Along each side of the machine a sheet-metal cap covers the gantry's drive. It needs three supports a side, and at each end of travel one of them must also stop a shock absorber. I want one part for all six places.

Datum: the steel ledge it stands on, and the absorber's axis, 68 mm above the ledge.

- Cap: its roof rests on the part, 97 mm above the ledge.
- Cap's end plate, 3 mm thick: lies against the part's outer face and is held by an M8 x 16 screw, 69 mm above the ledge and 11 mm inboard of the absorber's axis.
- Absorber: flat tip 13.6 mm across, 136 J over a 25 mm stroke, moving along the machine.
- Room across: 24 mm inboard of the axis, 23.4 mm outboard, where a brush hangs.

A blow comes only when the gantry overruns, but nothing may bend. 480 a year.

The blow sizes the post. Over its stroke the absorber pushes with 136 / 0.025 = 5.4 kN on average. Acting 68 mm up, that gives 370 N m at the ledge. I use S235 plate 20 mm thick and 44 mm wide, welded at its foot: 370 000 / (44 x 20² / 6) = 126 MPa, against a yield point of 225 MPa at this thickness. A 12 mm plate would see 350 MPa and bend. The absorber's force can peak at about 1.5 times its average, 8.2 kN; the 20 mm plate then sees 189 MPa and still holds.

The 44 mm width nearly fills the room and stays 1.4 mm clear of the brush. The height of 97 mm brings the top up to the cap's roof.

The M8 hole is tapped through, and the screw has 13 mm of thread in it. At 11 mm off centre its edge lies 7 mm from the absorber's axis, so the tip, 6.8 mm in radius, lands on solid metal.

The outline is laser-cut. All six posts are alike, though two of them leave the thread unused.

The model, in FreeCAD:

```python
"""Stop post. Carries a side cap, and takes a shock absorber's blow."""

import FreeCAD as App
import Part
from FreeCAD import Vector

BASE_TOP = 690
SKIN = 2
MODULE = 2
TEETH = 20
RACK_BACK = 18
PITCH_R = MODULE * TEETH / 2
DRIVE_Z = 680
LEDGE_TOP = DRIVE_Z - PITCH_R - RACK_BACK
CAP_H = 50
CAP_Z = BASE_TOP + 1
CAP_SCREW_Z = 711
STOP_W = 44
STOP_T = 20
STOP_H = CAP_Z + CAP_H - SKIN - LEDGE_TOP
STOP_HOLE = 11
BACK = Vector(0, 1, 0)

post = Part.makeBox(STOP_W, STOP_T, STOP_H, Vector(-STOP_W / 2, -STOP_T / 2, 0))
hole = Part.makeCylinder(
    8 / 2, STOP_T, Vector(-STOP_HOLE, -STOP_T / 2, CAP_SCREW_Z - LEDGE_TOP), BACK
)

result = post.cut(hole)
Part.show(result)
```
